- The part of a coffee table's top that does not move. It covers an open bay beside a lifting top.
- Supports: two upright walls, 15 mm thick, with centres at x = ±160 from its middle and 305 mm clear between them. Their outer faces set its width, and the table's depth is 500 mm.
- Each wall's upper edge has 8 mm holes at y = ±160, leading to 15 mm cam bores 24 mm down, and 8 mm holes, 20 deep, at y = ±128.
- The lifting top passes beside it with a 3 mm gap.
- It carries 450 N (about 46 kg) anywhere, and hot cups and spills in daily use.
- All four edges and the upper face are in sight.
- The buyer fits it with a screwdriver. 20,000 are made a year.

A clean upper face rules out screws from above, and the walls already have cam bores. So the underside gets four 3 mm pilots for cam bolts and four 8 mm dowel holes. The pilots stop at 12 mm and the dowel holes at 10.5 mm, and the face above stays whole.

The board is 15 mm MDF with melamine faces, which resist spills. With 450 N at midspan, the moment is 450 x 305 / 4 = 34.3 Nm. If a 250 mm wide strip carries it, the stress is about 3.7 MPa, which is low for MDF.

The finished size is 335 x 500 mm, flush with the walls' outer faces. It is cut 2 mm smaller each way, and a 1 mm band runs all round. The band also seals the core against spills.

The part in CadQuery (millimetres):

```python
"""Fixed top."""

import cadquery as cq

LENGTH, DEPTH, T = 1000, 500, 15
BAY_W = 305
BAND = 1
FIXED_W = BAY_W + 2 * T
BOLT_PILOT = 3
DOWEL_D = 8
DOWEL_SEAT = 10.5
FACE_HOLE = 12  # the deepest hole in a board's face
TOP_CAM_Y, TOP_DOWEL_Y = (-160, 160), (-128, 128)
X_RIGHT = (LENGTH - T) / 2
X_LEFT, X_DIVIDER = -X_RIGHT, -X_RIGHT + BAY_W + T
X_FIXED = (FIXED_W - LENGTH) / 2

underside = cq.Workplane("XY", origin=(0, 0, -T / 2))
columns = [x - X_FIXED for x in (X_LEFT, X_DIVIDER)]

# A board as it is cut: short of its finished size by its bands.
result = (
    cq.Workplane("XY")
    .box(FIXED_W - 2 * BAND, DEPTH - 2 * BAND, T)
    .copyWorkplane(underside)
    .pushPoints([(x, y) for x in columns for y in TOP_CAM_Y])
    .circle(BOLT_PILOT / 2)
    .cutBlind(FACE_HOLE)
    .copyWorkplane(underside)
    .pushPoints([(x, y) for x in columns for y in TOP_DOWEL_Y])
    .circle(DOWEL_D / 2)
    .cutBlind(DOWEL_SEAT)
)
```
